Please design the bar on which the saw's length stop slides. It sticks out square from a bracket on the bed, toward the operator.

Lengths count from the bracket's rear face. The bracket's 25 mm bore runs from 0 to 36 mm and grips the bar with an M8 set screw. On the rest rides the stop arm, 25 mm thick, also with a 25 mm bore. It slides along the bar, swings round it out of the way, and is clamped by an M6 knob screw. It needs 98 mm of travel from the bracket's front face and must not come off the end.

Stock is pushed against the arm by hand with up to 250 N, parallel to the bar and 200 mm from its axis. Bending of the bar may let the stop give by 0.3 mm at most.

Chips and coolant settle on it. We build 400 saws a year, with one bar each.

An arm that both slides and swings wants a plain round bar, so this is a turned one, 24.95 mm in diameter for 0.05 mm of play in the 25 mm bores. C45 stands up to the tips of the two clamping screws better than mild steel, and it is blackened.

The push bends the bar with 250 N x 200 mm = 50 N m. Over a section modulus of 1525 mm³ that is 33 N/mm². Stiffness matters more: with the arm right out, 99 mm of free bar bends by 0.0012 rad, which moves the stop 0.25 mm.

The length of 164 mm is the sum of 36 in the bracket, 99 of travel, 25 for the arm and 4 for its end stop. That stop is a standard circlip in a groove 23.9 mm in diameter and 1.3 mm wide, with 3 mm of bar left outside it. The groove lies beyond the arm, where the push does not bend the bar. Both ends are chamfered to enter the bores.

The model, in CadQuery:

```python
"""Stop bar."""

import cadquery as cq

STOP_BAR_D = 25
STOP_BAR_L = 164

lead = 0.5

# A shaft along z; both ends have a lead-in
bar = (
    cq.Workplane("XY")
    .circle((STOP_BAR_D - 0.05) / 2)
    .extrude(STOP_BAR_L)
    .faces("<Z or >Z")
    .edges()
    .chamfer(lead)
)

# Ring groove near the top end
groove = (
    cq.Workplane("XY")
    .workplane(offset=STOP_BAR_L - 4.3)
    .circle(STOP_BAR_D / 2 + 1)
    .circle(23.9 / 2)
    .extrude(4.3 - 3)
)

result = bar.cut(groove)
```
